An inductive sensor tells a pump's controller when a bellows reaches the end of its stroke. It looks for a steel disc in the bellows' hub, and this part keeps the disc there.

Depths from the hub's face, in mm:
- Well: M40 x 1.5 thread, 5.2 deep, then 38.5 diameter to a flat floor at 7.5
- Steel disc: 30 diameter, 6 thick, lying on the floor; it must not rattle
- The hub's face comes within 2 of a fixed part, so nothing may stand proud
- The sensor reads from outside, along the axis, and needs the disc as near the face as possible
- Dry air up to 7 bar, warm from liquid at up to 100 °C
- About four reversals a second
- 600 a year

The sensor has to read through the cap, so it is plastic: PP, which is enough in dry air, turned from rod.

Over the disc only a 1.5 mm skin remains. That fills the 7.5 mm well exactly, with 6 of steel and 1.5 of cap, and leaves the top flush with the hub.

The cap is 7 long, so its rim stays 0.5 off the well's floor. Tightening therefore clamps the disc and cannot bottom on the rim first, which would let the disc rattle at each reversal. The bore is 30.5 across and 5.5 deep.

A plain nose, 38 across and 2.5 long, enters the unthreaded end of the well below the M40 thread. Two 4 mm nicks in the rim take a pin key without adding height.

CAD program (CadQuery, mm):

```python
"""Target cap. Its inner rim is on z = 0; its top, flush with the hub's face, is on z = 7."""

import cadquery as cq

M40_FINE = (40, 1.5)
NICK_D, NICK_DEPTH, NICK_CIRCLE = 4, 3, 39  # for a pin key
TARGET_D, TARGET_T, SKIN = 30, 6, 1.5  # 5.5 from its sensor at the stop; the sensor switches 4.5 before
WELL_DEPTH = TARGET_T + SKIN
CAP_L, CAP_NOSE_D, CAP_NOSE_L, CAP_BORE = WELL_DEPTH - 0.5, 38, 2.5, TARGET_D + 0.5


nose = cq.Workplane("XY").circle(CAP_NOSE_D / 2).extrude(CAP_NOSE_L)

result = (
    cq.Workplane("XY", origin=(0, 0, CAP_NOSE_L))
    .circle(M40_FINE[0] / 2)
    .extrude(CAP_L - CAP_NOSE_L)
    .edges("<Z")
    .chamfer(0.5)
    .union(nose)
    .faces("<Z")
    .workplane()
    .hole(CAP_BORE, CAP_L - SKIN)
    .faces(">Z")
    .workplane()
    .polarArray(NICK_CIRCLE / 2, 0, 360, 2)
    .hole(NICK_D, NICK_DEPTH)
)
```
